- Closes the back of a wall-hung voltage stabiliser and holds the pieces inside it. 3,000 a year.
- Datum: the case's middle and the shelf it stands on; x right seen from the front, z up.
- It lies on the rear flanges of a hood 420 mm wide, whose top is at z 304, and on the base's rear wall.
- These pieces must be located on it for joining; each has 4.2 mm holes:
  - outside, two hanging straps 3 mm thick: x ±125, z 84 and 224
  - inside, two heat sink brackets, 1.2 mm thick: x 72.5 and 171.5, z 43 and 183
  - inside, a breaker bracket, 1.2 mm thick: x 100.1 and 180.9, z 241
  - inside, the transformer's stay and the base, both 2 mm thick: x -145 and -5, z 184 and 14
- Control board: M3 supports at x 13, z 211 and 260.5, and at x 99, z 211 and 266.
- The heat sink with its switches weighs about 2 kg; a hard set-down triples that.
- The rear faces a wall, in indoor air.

Fourteen places must be found before welding, so the panel carries its own locators. Each is a 4 mm peg, half-sheared 0.7 mm out of the 1.2 mm sheet. It enters a 4.2 mm hole in its neighbour with 0.1 mm to spare all round. At 0.7 mm it doesn't come through even the 1.2 mm brackets, and 0.5 mm of sheet still holds it.

Ten pegs point inward. The four that point outward lie under the straps, so nothing else stands out toward the wall.

The panel is flat DC01, 419 x 297 mm, which keeps its edges 0.5 mm inside the case's sides. A turret punch makes outline, holes and pegs without a die of its own. It is welded in and coated with the body.

The only through holes are four of 4.2 mm, for the pressed-in standoffs of the control board. The back has no air slots, as it faces the wall.

The part in build123d (millimetres):

```python
"""Back panel. Drawn flat, its y the height over the floor."""

from build123d import *

SIDES = (-1, 1)
STANDOFF_D = {3: 4.2, 4: 7.1}
HEIGHT = 300
SHEET = 1.2
FOOT_H = 4
MID_Z = FOOT_H + HEIGHT / 2
PANEL_W, PANEL_H, PANEL_R = 419, 297, 1.5
LUG_X = 125
PEG_D = 4
PEG_H = 0.7
PEG_PITCH, PEG_INSET, BASE_PEG_Z = 140, 9, 14  # along a piece, from a bracket's web, and in the base's rear flange
POLE = 18
BREAKER_X, BREAKER_Z = 140.5, 241
BAY_X = BREAKER_X + POLE / 2
BRACKET_W = 82
CORE_X = -75
STAY_Z = 184
SINK_X = 122
SINK_Z = 113
SINK_SCREWS = (132, 168)
SINK_WEB = 7.5
CONTROL_X = 56
CONTROL_Z = 246
CONTROL_HOLES = [(-43, -35), (-43, 14.5), (43, -35), (43, 20)]
ON = (Align.CENTER, Align.CENTER, Align.MIN)
CUT = Mode.SUBTRACT


def corners(pitch, centre=(0, 0)):
    return [(centre[0] + i * pitch[0] / 2, centre[1] + j * pitch[1] / 2) for i in SIDES for j in SIDES]


CONTROL_BOLTS = [(CONTROL_X + x, CONTROL_Z + y) for x, y in CONTROL_HOLES]
CORE_PEGS_X = [CORE_X + s * PEG_PITCH / 2 for s in SIDES]
OUTER_PEGS = corners((2 * LUG_X, PEG_PITCH), (0, MID_Z))
INNER_PEGS = [*corners((SINK_SCREWS[0] - 2 * (SINK_WEB + PEG_INSET), PEG_PITCH), (SINK_X, SINK_Z)),
              *[(BAY_X + s * (BRACKET_W - SHEET) / 2 - PEG_INSET, BREAKER_Z) for s in SIDES],
              *[(x, z) for x in CORE_PEGS_X for z in (BASE_PEG_Z, STAY_Z)]]

with BuildPart() as panel:
    with BuildSketch():
        with Locations((0, MID_Z)):
            RectangleRounded(PANEL_W, PANEL_H, PANEL_R)
        with Locations(*CONTROL_BOLTS):  # for clinch parts
            Circle(STANDOFF_D[3] / 2, mode=CUT)
    extrude(amount=SHEET)
    for pegs, shift in ((INNER_PEGS, PEG_H), (OUTER_PEGS, -PEG_H)):
        with Locations(*pegs):
            Hole(PEG_D / 2)
            with Locations((0, 0, shift)):
                Cylinder(PEG_D / 2, SHEET, align=ON)

result = panel.part
```
